Rebound damping is trimmed by a needle that moves in a jet inside a hollow damper shaft. A push rod below carries it. Heights are from the rod's upper end, at mid setting.

- Rod: 6.35 mm, tapped M3 x 0.5, 7 mm deep.
- Shaft bore: 6.5 mm, widening to 9 mm above 52.7 mm.
- Oil enters from the side at 9.7 mm and leaves through the jet.
- Jet: 4 mm bore, lower mouth at 65.4 mm.
- Travel: 1.05 mm up (firm) and down (soft).
- Open area at the jet: under 3 mm² at the firm end, over 9 mm² at the soft end.
- Rod and needle must not drop out of the shaft when its lower end is open.
- 70 bar, oil to 120 °C. 1,500 a year.

The taper does the metering. Over the last 3.5 mm the needle narrows from 4.5 to 1 mm, so each millimetre of travel changes its diameter by 1 mm. In the jet's mouth it measures 3.6 mm at the firm end, which leaves 2.4 mm², and 1.5 mm at the soft end, which leaves 10.8 mm².

The 4.5 mm body leaves 17 mm² round it in the 6.5 mm bore, more than the jet ever passes, so the jet stays in control.

A 1.5 mm cross hole at 58.5 mm takes a spring pin 8 mm long. It moves freely in the 9 mm part of the shaft and can't enter the 6.5 mm bore, so needle and rod stay in.

The needle is turned from 303 stainless bar, with a 6 mm M3 tail relieved at the shoulder so that it screws down flat.

CAD program (FreeCAD, mm):

```python
"""Needle."""

import FreeCAD as App
import Part
from FreeCAD import Vector

NEEDLE_TAIL_D, NEEDLE_TAIL_PITCH = 3, 0.5
NEEDLE_TAIL_L = 6
NEEDLE_TAIL_CHAMFER = 0.4
NEEDLE_RELIEF_D = NEEDLE_TAIL_D - 1.5 * NEEDLE_TAIL_PITCH
NEEDLE_RELIEF_W = 1.5
NEEDLE_D, NEEDLE_L, NEEDLE_TIP_D, NEEDLE_TAPER_L = 4.5, 67, 1, 3.5
NEEDLE_PIN_D, NEEDLE_PIN_Z = 1.5, NEEDLE_L - 8.5

points = [
    Vector(0, 0, -NEEDLE_TAIL_L),
    Vector(NEEDLE_TAIL_D / 2 - NEEDLE_TAIL_CHAMFER, 0, -NEEDLE_TAIL_L),
    Vector(NEEDLE_TAIL_D / 2, 0, -NEEDLE_TAIL_L + NEEDLE_TAIL_CHAMFER),
    Vector(NEEDLE_TAIL_D / 2, 0, -NEEDLE_RELIEF_W),
    Vector(NEEDLE_RELIEF_D / 2, 0, -NEEDLE_RELIEF_W),
    Vector(NEEDLE_RELIEF_D / 2, 0, 0),
    Vector(NEEDLE_D / 2, 0, 0),
    Vector(NEEDLE_D / 2, 0, NEEDLE_L - NEEDLE_TAPER_L),
    Vector(NEEDLE_TIP_D / 2, 0, NEEDLE_L),
    Vector(0, 0, NEEDLE_L),
]
profile = Part.Face(Part.makePolygon(points + [points[0]]))
needle = profile.revolve(Vector(0, 0, 0), Vector(0, 0, 1), 360)

# Cross hole for the pin
pin_hole = Part.makeCylinder(
    NEEDLE_PIN_D / 2,
    2 * NEEDLE_D,
    Vector(-NEEDLE_D, 0, NEEDLE_PIN_Z),
    Vector(1, 0, 0),
)

result = needle.cut(pin_hole)
Part.show(result)
```
